Air for a rehabilitation glove arrives at a small box on the back of the wrist, where a splitter shares it among tubes. This part is the box's underside. Datum: its centre, z = 0 on the cloth, y toward the fingers, in mm.

- Cloth: the part is sewn to it.
- Splitter: 51 wide, 8 high, from y = −5.05 to 3.5, axis at z = 9.5.
- Tubes, 6 across, at z = 9.5: four toward the fingers at x = ±7.25 and ±21.75; two toward the elbow at ±14.5.
- Cover: 64 × 44 with bowed sides and 4 mm corners. Its 1.6 wall starts at z = 2, with slots about 6.3 wide, open downward, for the tubes.
- Cover's screw bosses: end at z = 3.6, at (±23.5, −11.5), for 2.2 × 6.5 screws with heads 4.2 × 1.8.
- A snagged hose at x = −14.5 pulls the splitter toward the elbow with up to 20 N.
- 20,000 a year, worn indoors.

ABS, injection moulded, gives floor, supports and screw seats in one piece. The floor is 2 mm thick and follows the cover's outline.

Two crossed 1 mm ribs carry the splitter at z = 5.5. Their ends rise to 9.5 and locate it with 0.15 mm of play, so it drops in without fasteners. Six tongues stand in the cover's slots and close them under the tubes, each with a hollow top that follows its tube.

The screws enter from below. Wells 2 mm deep sink their 1.8 mm heads clear of the cloth, and raised pads keep 1.6 mm of plastic under them. Six 1.6 mm holes take the sewing thread. They lie between the finger-side tubes, where a needle can reach.

The hose's pull needs stops of its own. The crossed ribs put only one behind the splitter, 1 mm wide and 1.5 mm thick. The hose pulls level with its top edge. With 20 N acting there, 4 mm up, its drafted foot would see 80 / (1.08 × 1.54² / 6) = 187 MPa, more than ABS bears. The hose also pulls 14.5 mm to one side of it, so the splitter would swing round even a stop that held. The cover's bosses would then catch the splitter 4 mm further back. Widening this stop would not end the swing. So two more ribs stand behind the splitter, one on each side of the hose at x = −9.5 and −19.5: 1 mm wide, from y = −5.2 to −11.2, and from the floor up to z = 9.5. The hose pulls midway between them, so each takes 10 N at 7.5 mm above the floor, and its drafted foot sees 75 / (1.16 × 6.16² / 6) = 10.2 MPa, which ABS bears.

CAD program (CadQuery, mm):

```python
"""Distributor base."""

import math
import cadquery as cq

DRAFT = 1
TUBE_D = 6
BOX_W = 64
BOX_L = 44
BOX_H = 17
BOX_CORNER = 4
PORT_H = 9.5
BOX_BOWS = (70, 140, 70, 400)  # radii of its sides
BOX_WALL = 1.6
BOX_FLOOR = 2
BOX_SCREW = (23.5, -11.5)
PORT_PITCH, SPLITTER_W, SPLITTER_H, SPLITTER_L, SPLITTER_WALL = 14.5, 51, 8, 7, 1.2
DIRECTOR_H = 0.35
FRONT_PORTS, REAR_PORTS = [k * PORT_PITCH for k in (1.5, 0.5, -0.5, -1.5)], [PORT_PITCH, -PORT_PITCH]
SHELL_DRAFT, PIN_DRAFT, PLAY = 2.5, 0.6, 0.15
SMALL_HEAD, SMALL_CLEAR = 4.2, 2.5


def revolved(points):
    """The solid inside (radius, z) points."""
    outline = [(0, points[0][1]), *points, (0, points[-1][1])]
    return cq.Workplane("XZ").polyline(outline).close().revolve(360, (0, 0, 0), (0, 1, 0))


def post(d, z0, z1, at=(0, 0), draft=PIN_DRAFT):
    """A boss or a core pin that is d across at its free end z1, and thicker at z0."""
    grow = (z1 - z0) * math.tan(math.radians(draft))
    return cq.Workplane(obj=cq.Solid.makeCone(d / 2 + grow, d / 2, z1 - z0, cq.Vector(at[0], at[1], z0)))


def rib(length, width, z0, z1, at=(0, 0)):
    """A rib of the given size at its free edge z1, and thicker at z0."""
    grow = 2 * abs(z1 - z0) * math.tan(math.radians(PIN_DRAFT))
    return (
        cq.Workplane("XY", origin=(at[0], at[1], z0))
        .rect(length + grow, width + grow)
        .workplane(offset=z1 - z0)
        .rect(length, width)
        .loft(ruled=True)
    )


def box_body(inset, top, lean=SHELL_DRAFT, bottom=BOX_FLOOR):
    """Four bowed sides, so far under the cover's outside; the wrist's is the flattest."""
    shrink = (top - bottom) * math.tan(math.radians(lean))
    body = None
    for k, (radius, reach) in enumerate(zip(BOX_BOWS, (BOX_W / 2, BOX_L / 2) * 2)):
        side = (
            revolved([(radius - inset, bottom), (radius - inset - shrink, top)])
            .rotate((0, 0, 0), (0, 0, 1), 180)
            .translate((reach - radius, 0, 0))
            .rotate((0, 0, 0), (0, 0, 1), 90 * k)
        )
        body = body.intersect(side) if k else side
    return (
        body.edges()
        .filter(lambda e: abs(e.startPoint().z - e.endPoint().z) > 0.1)
        .fillet(BOX_CORNER - inset)
    )


def tube_slots(width):
    """The six slots in the cover's wall, up to the tubes' axis."""
    spread = PORT_H * math.tan(math.radians(3))
    outline = [(-width / 2 - spread, -PORT_H), (width / 2 + spread, -PORT_H), (width / 2, 0), (-width / 2, 0)]
    slots = cq.Workplane()
    for ports, side in ((FRONT_PORTS, 1), (REAR_PORTS, -1)):
        for x in ports:
            origin = (x, side * (BOX_L / 2 - 6), PORT_H)
            tube = cq.Workplane("XZ", origin=origin).circle(TUBE_D / 2 + PLAY).extrude(-side * 10)
            slot = cq.Workplane("XZ", origin=origin).polyline(outline).close().extrude(-side * 10)
            slots = slots.union(slot.cut(tube))
    return slots


def box_screws():
    return [(side * BOX_SCREW[0], BOX_SCREW[1]) for side in (1, -1)]


seat, nest = PORT_H - SPLITTER_H / 2, (SPLITTER_W + 2 * PLAY, SPLITTER_L + SPLITTER_WALL + DIRECTOR_H + 2 * PLAY)
middle = (0, -(SPLITTER_WALL + DIRECTOR_H) / 2)

part = (
    box_body(0, PORT_H)
    .cut(box_body(BOX_WALL, PORT_H, -DRAFT))
    .intersect(tube_slots(TUBE_D))
    .cut(
        cq.Workplane("XY", origin=(0, 0, PORT_H - 2.3))
        .box(2 * BOX_W, 2 * BOX_L, BOX_H, centered=(True, True, False))
    )
    .union(box_body(0, BOX_FLOOR, 0, 0))
    .union(rib(nest[0] + 3, 1, BOX_FLOOR, PORT_H, middle))
    .union(rib(1, nest[1] + 3, BOX_FLOOR, PORT_H, middle))
    .cut(rib(*nest, PORT_H + 1, seat, middle))
)

for side in (1, -1):  # take the hose's pull, one on each side of it
    part = part.union(rib(1, 6, BOX_FLOOR, PORT_H, (REAR_PORTS[1] + side * 5, middle[1] - (nest[1] + 6) / 2)))

for at in box_screws():
    part = part.union(post(SMALL_HEAD + 3.2, BOX_FLOOR, BOX_FLOOR + BOX_WALL, at))
    # Pockets that sink the screws' heads under the base.
    part = part.cut(post(SMALL_HEAD + 0.6, -1, BOX_FLOOR, at, SHELL_DRAFT))

part = part.cut(
    cq.Workplane("XY").pushPoints(box_screws()).circle(SMALL_CLEAR / 2).extrude(BOX_H / 2, both=True)
)
part = part.cut(  # for the thread, between the tubes
    cq.Workplane("XY", origin=(0, 12, 0))
    .rarray(PORT_PITCH, 7, 3, 2)
    .circle(0.8)
    .extrude(1.5 * BOX_FLOOR, both=True)
)

result = part
```
